Robot builders hook wire links to a servo shaft, and this part is for those who need them in four directions at right angles. The wire is 1.4 mm thick. Each direction needs a choice of link points, from 8 mm or less out to 16 mm or more from the axis.

The shaft's end is the datum. Below it run 25 straight-sided V teeth for 3.4 mm, 5.9 across; the flanks would meet at 5.98 outside and 5.28 inside, but the grooves are cut only down to 5.35. The shaft is tapped M2.5, 5 mm deep, and the screw supplied is 5 mm long with a head 4.3 across and 1.7 high. The servo's deck lies 4.3 below the shaft's end, and the part swings over it.

Stall torque is 0.38 N m, and any one link may have to take all of it. It must go on by hand and come off again. Indoor use; 200,000 a year.

A toothed socket, thin arms and twenty holes all open along one axis, so this is a simple moulding. PA6 is tough enough to be pushed on and off a metal spline.

The socket copies the shaft's V flanks, 0.03 mm tight, and is 3.2 mm deep. The hub's foot then stays 1.1 mm above the deck. The hub is 8.4 mm across and 5 high, and the screw head sits in a 0.6 mm recess, which leaves 3.8 mm of screw in the thread.

Each arm has five 1.6 mm holes, from 6.8 to 18.8 mm out at 3 mm pitch. With the whole torque on the last hole the force is 0.38 / 0.0188 = 20 N. At the first hole the arm is about 7 mm wide and 1.6 thick, and bending there comes to roughly 19 MPa. The arms taper toward the tip, as the bending does.

The part in FreeCAD (millimetres):

```python
"""Cross horn, drawn upside down: the outer face lies on z = 0 and the socket opens upward. The shaft's end comes to z = 1.8, at the socket's floor."""

import FreeCAD as App
import Part
from FreeCAD import Vector
from math import acos, cos, degrees, radians, sin, tan

LEAD_IN = 0.3
SPLINE_TEETH = 25
SPLINE_APEX_D, SPLINE_VALLEY_D = 5.98, 5.28  # where its straight flanks would meet
HUB_D = 8.4
HORN_SCREW_HOLE = 2.9
ARM_TIP_R = 2.2
LINK_HOLE, LINK_FIRST, LINK_PITCH, LINK_COUNT = 1.6, 6.8, 3, 5
HORN_THICK, HUB_HIGH, SOCKET_DEPTH, HEAD_SEAT_D, HEAD_SEAT_DEPTH = 1.6, 5, 3.2, 5, 0.6
SOCKET_TIGHT, SOCKET_TIP_D, HORN_DRAFT = 0.03, 5.42, 1  # conditioned, a horn grips on its flanks and goes on with a thumb's force


def polar(r, angle, z=0):
    return Vector(r * cos(radians(angle)), r * sin(radians(angle)), z)


def serration(z, inner_d, tight=0):
    """The 25T serration at height z: straight flanks that run down to the circle inner_d."""
    points = [polar(((SPLINE_VALLEY_D, SPLINE_APEX_D)[k % 2] - tight) / 2, k * 180 / SPLINE_TEETH, z) for k in range(2 * SPLINE_TEETH)]
    flanks = Part.Face(Part.makePolygon(points + points[:1]))
    circle = Part.Face(Part.Wire(Part.makeCircle(inner_d / 2, Vector(0, 0, z))))
    return flanks.fuse(circle).removeSplitter().Faces[0]


def arm_outline(arms, z, inset=0):
    """The outline of the arms at height z, moved inward by inset."""
    reach = LINK_FIRST + (LINK_COUNT - 1) * LINK_PITCH
    normal = degrees(acos((HUB_D / 2 - ARM_TIP_R) / reach))
    tip_r = ARM_TIP_R - inset
    half = 180 / arms
    corner_r = (HUB_D / 2 - inset) / cos(radians(normal - half))  # where neighbouring arms meet
    edges = []
    for arm in range(arms):
        angle = 360 / arms * arm
        centre = polar(reach, angle, z)
        start = centre + polar(tip_r, angle - normal)
        middle = centre + polar(tip_r, angle)
        end = centre + polar(tip_r, angle + normal)
        edges += [
            Part.LineSegment(polar(corner_r, angle - half, z), start).toShape(),
            Part.Arc(start, middle, end).toShape(),
            Part.LineSegment(end, polar(corner_r, angle + half, z)).toShape(),
        ]
    return Part.Wire(edges)


def arm_plate(arms):
    inset = HORN_THICK * tan(radians(HORN_DRAFT))
    return Part.makeLoft([arm_outline(arms, 0, inset), arm_outline(arms, HORN_THICK)], True, True)


def horn(plate, holes):
    hub_high = HUB_HIGH - HORN_THICK
    hub = Part.makeCone(HUB_D / 2, HUB_D / 2 - hub_high * tan(radians(HORN_DRAFT)), hub_high, Vector(0, 0, HORN_THICK))
    body = plate.fuse(hub).removeSplitter()
    # 25T socket with a lead-in
    body = body.cut(serration(HUB_HIGH - SOCKET_DEPTH, SOCKET_TIP_D, SOCKET_TIGHT).extrude(Vector(0, 0, SOCKET_DEPTH)))
    body = body.cut(Part.makeCone(SOCKET_TIP_D / 2 - 0.1, SOCKET_TIP_D / 2 + LEAD_IN - 0.1, LEAD_IN, Vector(0, 0, HUB_HIGH - LEAD_IN)))
    body = body.cut(Part.makeCylinder(HORN_SCREW_HOLE / 2, HUB_HIGH))
    body = body.cut(Part.makeCylinder(HEAD_SEAT_D / 2, HEAD_SEAT_DEPTH))
    body = body.cut([Part.makeCylinder(LINK_HOLE / 2, HORN_THICK, hole) for hole in holes])
    return body.removeSplitter()


arms = 4

result = horn(arm_plate(arms), [polar(LINK_FIRST + k * LINK_PITCH, 360 / arms * arm) for arm in range(arms) for k in range(LINK_COUNT)])
Part.show(result)
```
